Under a small quadcopter's nose hangs a camera unit whose tray ends at the tilt axis; this part closes it from above and meets the aircraft's flat belly 4.3 mm higher. With x from the centreline, y rearward from the tilt axis and z up from it, in mm, it holds down 4.0 trunnions at y 0 and a servo neck of 4.2 at y 12, covers two 13 mm gears at x −13.65 to −15.75 (the one at y 0 is a sector that stays behind y −2.5 at every tilt) and a servo reaching z 3.1, and gives air and leads a way up through belly openings of 22.4 × 16.2 at y 35.3 and 16 × 2.8 at y 23.5. Four 1.7 screws pass up into the belly at x ±14.2, y 25 and 42.2, two 1.4 screws enter the tray from above at x ±14.85, y −5, and in front of y 20.5 the belly recedes to z 8.7 over a width of 39. Behind y 45.7 it steps down to z −2.7, and the camera head between the trunnions is 23.8 wide, with a round back of radius 8.4 about the tilt axis; 200,000 are needed yearly.

Splitting the unit at the tilt axis lets the camera head and servo drop in from above. This lid then supplies the upper half of each bearing: 4.2 mm for the trunnions and 4.4 mm for the servo's neck. It is moulded in ABS, and the half bores draw straight out.

- The flat rear part is 4.3 mm high with a 1.1 mm roof, which leaves 0.1 mm over the servo.
- Two round cheeks rise to z 7.8 in front, where the belly gives room. The gear space in them is 3.1 mm wide for 2.1 mm gears.
- The four long screws pass through solid bosses, so their clamping force goes from tray to belly without bending the roof. They close the unit and hang it at once.
- The two small screws hold the cheeks shut near the trunnions. Their heads sink into the cheeks.
- The roof's openings match those in the belly.

The part in build123d (millimetres):

```python
"""Camera lid, drawn in the aircraft's frame: the tilt axis lies at y -58, z 20.2."""

import math
from build123d import *

WALL, THIN, DRAFT, SLIGHT = 1.1, 1.0, 1.0, 0.6  # walls of shells and of small pieces; usual and least draft
SHUT, COVE, TIGHT_COVE = 3, 0.5, 0.35  # the lean of edges on which the mould shuts; the radius of inside corners, and where a gear is near
SMALL_CLEAR = 1.6
SMALL_HEAD = 2.9
LARGE_CLEAR = 1.9
LARGE_HEAD = 3.5
LARGE_BOSS = 3.8
TILT_Y = -58
TILT_Z = 20.2
FLOOR = 24.5
AIR_WINDOW = [(-11.2, -30.8, 2), (11.2, -30.8, 2), (11.2, -14.6, 2), (-11.2, -14.6, 2)]  # over the unit's electronics
LEAD_HOLE = (-8, 8, -35.9, -33.1)  # through which the camera unit's leads rise
CHEEK_IN, CHEEK_OUT, CHEEK_R, CHEEK_CAP_X, CHEEK_CAP_R, CHEEK_SCREW = 12.3, 17.4, 7.8, 19, 6.5, 5
TRUNNION_D = 4
SPLINE_D = 3
TILT_MODULE = 0.5
TILT_TEETH = 24
SERVO_Y = TILT_Y + TILT_MODULE * TILT_TEETH
TRAY_FRONT, TRAY_REAR, TRAY_SCREWS = -49.2, -12.6, [(x, y) for x in (-14.2, 14.2) for y in (-33, -15.8)]


def tan(degrees):
    return math.tan(math.radians(degrees))


def rect(x0, x1, y0, y1, r=0.0):
    return [(x0, y0, r), (x1, y0, r), (x1, y1, r), (x0, y1, r)]


def flipped(corners, side):
    return [(side * x, *rest) for x, *rest in corners]


def outline(corners, z=0.0, inset=0.0):
    """A closed outline at height z through corners (x, y, radius), drawn inward by inset."""
    if sum(a[0] * b[1] - b[0] * a[1] for a, b in zip(corners, corners[1:] + corners[:1])) < 0:
        corners = corners[::-1]
    points, ends = [Vector(c[0], c[1], z) for c in corners], []
    for k, (point, corner) in enumerate(zip(points, corners)):
        a, b = (point - points[k - 1]).normalized(), (points[(k + 1) % len(points)] - point).normalized()
        turn = math.atan2(a.cross(b).Z, a.dot(b))
        point = point + Vector(0, 0, 1).cross(a + b) * (inset / (1 + a.dot(b)))
        r = max(corner[2] - inset * math.copysign(1, turn), 0.15) if corner[2] else 0
        reach = r * math.tan(abs(turn) / 2)
        ends.append((point - a * reach, point + (b - a).normalized() * (r / math.cos(turn / 2) - r) if r else None, point + b * reach))
    edges = []
    for (start, middle, end), after in zip(ends, ends[1:] + ends[:1]):
        if middle is not None:
            edges.append(Edge.make_three_point_arc(start, middle, end))
        if (after[0] - end).length > 1e-5:
            edges.append(Edge.make_line(end, after[0]))
    return Wire(edges)


def prism(corners, z0, z1, inset=0.0, draft=DRAFT, edge=0.0):
    """The outline at z0, narrowing by its draft toward z1, where its edge may be chamfered."""
    high, way = abs(z1 - z0), math.copysign(1, z1 - z0)
    if not draft and not edge:
        return Solid.extrude(Face(outline(corners, z0, inset)), (0, 0, z1 - z0))
    levels = [(0, 0), (high - edge, 0), (high, edge)] if edge else [(0, 0), (high, 0)]
    return Solid.make_loft([outline(corners, z0 + way * h, inset + more + h * tan(draft)) for h, more in levels], ruled=True)


def coved(room, z, r=COVE):
    """A room with the corners rounded in which its walls meet its floor or roof, at height z."""
    return room.fillet(r, [edge for edge in room.edges() if all(abs((edge @ t).Z - z) < 1e-4 for t in (0, 0.5, 1))])


def turned(section, at=(0, 0)):
    """A section of (radius, z) or (radius, z, fillet), revolved about the vertical through at."""
    return Solid.revolve(Plane.XZ * Face(outline([(*p, 0)[:3] for p in section])), 360, Axis.Z).moved(Pos(at[0], at[1]))


def cone(at, d, z0, z1, draft=DRAFT, edge=0.0, mouth=0.0):
    """A boss or a core pin, d across at z0 and narrowing toward z1; edge chamfers its tip, mouth gives a hole its lead-in at z0."""
    way, tip = math.copysign(1, z1 - z0), d / 2 - abs(z1 - z0) * tan(draft)
    foot = [(d / 2 + mouth, z0), (d / 2, z0 + way * mouth)] if mouth else [(d / 2, z0)]
    return turned([(0, z0), *foot, *([(tip, z1 - way * edge), (tip - edge, z1)] if edge else [(tip, z1)]), (0, z1)], at)


def counterbore(at, z0, seat, z1, head=LARGE_HEAD, clear=LARGE_CLEAR):
    """A screw's way from the outside at z0 to its seat, and on to z1."""
    return turned([(0, z0), (head / 2 + abs(seat - z0) * tan(DRAFT), z0), (head / 2, seat), (clear / 2, seat), (clear / 2 - 0.04, z1), (0, z1)], at)


def along_x(corners, x0, x1):
    """An outline of (y, z, radius), drawn from x0 to x1."""
    return Plane.YZ * prism(corners, x0, x1, draft=0)


def rod_x(y, z, d, x0, x1, edge=0.0):
    return Plane.YZ * cone((y, z), d, x0, x1, draft=0, edge=edge)


def cut(*solids):
    add(list(solids), mode=Mode.SUBTRACT)


TRAY_BOTTOM = TILT_Z - CHEEK_R
CHEEK_SCREWS = [(side * (CHEEK_IN + CHEEK_OUT) / 2, TILT_Y - CHEEK_SCREW) for side in (-1, 1)]


def cheek_profile(front, rear, r):
    return [(front - r, TILT_Z - r, r), (rear + r, TILT_Z - r, r), (rear + r, TILT_Z + r, r), (front - r, TILT_Z + r, r)]


def cradle(way):
    """The outside of the tray (way -1) or of its lid (way 1): two cheeks, and the box between and behind them."""
    far = TILT_Z + way * (CHEEK_R + 1)
    solids = [prism(rect(-CHEEK_OUT + 0.2, CHEEK_OUT - 0.2, TRAY_FRONT, TRAY_REAR, 2), TILT_Z, FLOOR if way > 0 else TRAY_BOTTOM + 0.2, edge=0.5)]
    for side in (-1, 1):
        solids.append(along_x(cheek_profile(TILT_Y, SERVO_Y, CHEEK_R), -20, 20) & prism(flipped(rect(CHEEK_IN, CHEEK_OUT, -70, -30), side), TILT_Z, far, draft=SLIGHT))
        solids.append(rod_x(TILT_Y, TILT_Z, 2 * CHEEK_CAP_R, side * (CHEEK_OUT - 0.5), side * (CHEEK_CAP_X + 1)) & prism(rect(-CHEEK_CAP_X, CHEEK_CAP_X, -70, -30), TILT_Z, far))
    return solids


def cradle_rooms(way):
    """The rooms in the tray or its lid: for the gears, the trunnions and the electronics."""
    far, floor = TILT_Z + way * CHEEK_R, FLOOR - WALL if way > 0 else TRAY_BOTTOM + 1.3
    pocket = lambda corners, draft=DRAFT: coved(prism(corners, TILT_Z, floor, draft=draft), floor)
    rooms = [pocket(rect(-CHEEK_IN + 0.05, CHEEK_IN - 0.05, TRAY_FRONT - 1, -35), SHUT), pocket(rect(-CHEEK_OUT + 1.3, CHEEK_OUT - 1.3, -36.9, TRAY_REAR - WALL, 1))]
    for side in (-1, 1):
        gears = (along_x(cheek_profile(TILT_Y, SERVO_Y, CHEEK_R - THIN), -20, 20) & prism(flipped(rect(CHEEK_IN + THIN, CHEEK_OUT - THIN, TILT_Y - 2.7, -30), side), TILT_Z, far, draft=SLIGHT)).solid()
        rooms.append(gears.fillet(TIGHT_COVE, [edge for edge in gears.edges() if abs((edge @ 0.5).Z - TILT_Z) > 0.1]))
        rooms.append(pocket(flipped(rect(CHEEK_IN + THIN + 0.05, CHEEK_OUT - 1.35, SERVO_Y, -35), side)))
        rooms.append(rod_x(TILT_Y, TILT_Z, TRUNNION_D + 0.2, side * 11, side * (CHEEK_IN + 1.5)))
    return rooms + [rod_x(SERVO_Y, TILT_Z, SPLINE_D + 1.4, -11, -CHEEK_IN - 1.5)]


def cheek_screw_ways():
    return [counterbore(at, TILT_Z + CHEEK_R, TILT_Z + THIN, TILT_Z, SMALL_HEAD, SMALL_CLEAR) for at in CHEEK_SCREWS]


with BuildPart() as lid:
    add(cradle(1))
    cut(*cradle_rooms(1))
    add([cone(at, LARGE_BOSS + 0.8, FLOOR - 0.6, TILT_Z) for at in TRAY_SCREWS])
    x, y = TRAY_SCREWS[-1]
    add([prism(flipped(rect(x, CHEEK_OUT - THIN, y, TRAY_REAR - 0.8), side), FLOOR - 0.6, TILT_Z, draft=0) for side in (-1, 1)])  # the rear bosses fill their corners
    cut(prism(AIR_WINDOW, FLOOR - WALL, FLOOR, draft=0))
    cut(prism(rect(*LEAD_HOLE, 1), FLOOR - WALL, FLOOR, draft=0), *(cone(at, LARGE_CLEAR + 0.1, TILT_Z, FLOOR, SLIGHT) for at in TRAY_SCREWS), *cheek_screw_ways())

result = lid.part
```
